Eight ball bearings in the chain drives of a tracked carrier each need a carrier that fixes them to a steel plate. The plates are 5 mm thick with a 70.03 or 70.3 mm hole and four M5 threads on an 82 mm circle; the bearings are sealed, 62 mm outside and 14 or 16 mm wide, sit on the plate's outer side, and shaft collars of up to 40 mm must reach them through the plate. Each bearing brings up to 21 kN radially, and in half of the places the lugs of a moving track pass 54 mm from the shaft's axis, midway between two screws; everything gets muddy, and 2,400 are needed a year, preferably all the same.

All eight can be one turned part if it takes the wider bearing. Free-cutting steel suits 2,400 a year of mostly lathe work; zinc plating protects it, with the bore masked.

A 70 mm spigot, 5 mm long with a 0.5 mm chamfer, sits in the plate's hole with at most 0.3 mm of play. The screws have 0.5 mm in theirs, so the spigot carries the radial load in the steel: 21,000 / (70 x 4.5) = 67 MPa. Behind it a 92 mm flange, 7 mm thick, takes four M5 screws. They keep the housing from tilting, since the bearing's middle lies 8.25 mm outside the spigot's: 21,000 x 0.00825 = 173 N m. Over the flange's edge that puts 173,000 x 87 / (87² + 2 x 46² + 5²) = 1,270 N on the worst screw, and a tightened M5 screw of class 8.8 clamps with about 6 kN.

The bore is 61.98 mm for a tight outer ring and is 16 mm deep. A 3 mm lip stops the bearing, and its 55 mm opening lets the 40 mm collars through. The wall round the bearing is 4 mm.

A full flange would leave 8 mm to the track's lugs. One side is milled flat at 42 mm from the axis, between two screws, which makes it 12 mm.

CAD program (OpenSCAD, mm):

```openscad
// Housing. For a sealed 6007 or 6206 bearing

$fn = 192;

HEAVY = 5;
CLEAR = 5.5;
SEAT_GRIP = 0.02;  // N7 seat for the bearing's outer ring
HOUSING = [70, 92, 19, 41];  // spigot, flange, length, radius of the screws
HOUSING_SEAT = 62 - SEAT_GRIP;
HOUSING_FLANGE_T = 7;
HOUSING_LIP = 3;
LIP_BORE = 55;
HOUSING_FLAT = 42;  // the flange is cut back to this on one side: the track's lugs pass 12 clear
eps = 0.1;

module housing_screws(turn = 0) {
    for (k = [0:3])
        rotate(turn + 45 + 90 * k)
            translate([HOUSING[3], 0, 0])
                children();
}

module housing_blank() {
    r = HOUSING[0] / 2;
    flange = HOUSING[1] / 2;
    length = HOUSING[2];
    top = HEAVY + HOUSING_FLANGE_T;
    seat = HOUSING_SEAT / 2;

    // A half section of (radius, z) points, to revolve about z.
    rotate_extrude()
        polygon([
            [r - 0.5, 0], [r, 0.5], [r, HEAVY], [flange, HEAVY],
            [flange, top], [r, top], [r, length],
            [seat + 0.5, length], [seat, length - 0.5], [seat, HOUSING_LIP],
            [LIP_BORE / 2, HOUSING_LIP], [LIP_BORE / 2, 0]
        ]);
}

module housing() {
    difference() {
        housing_blank();
        translate([HOUSING_FLAT, -HOUSING[1] / 2, -eps])
            cube([HOUSING[1] - HOUSING_FLAT, HOUSING[1], HOUSING[2] + 2 * eps]);
        housing_screws()
            translate([0, 0, -eps])
                cylinder(d = CLEAR, h = HOUSING[2] + 2 * eps);
    }
}

housing();
```
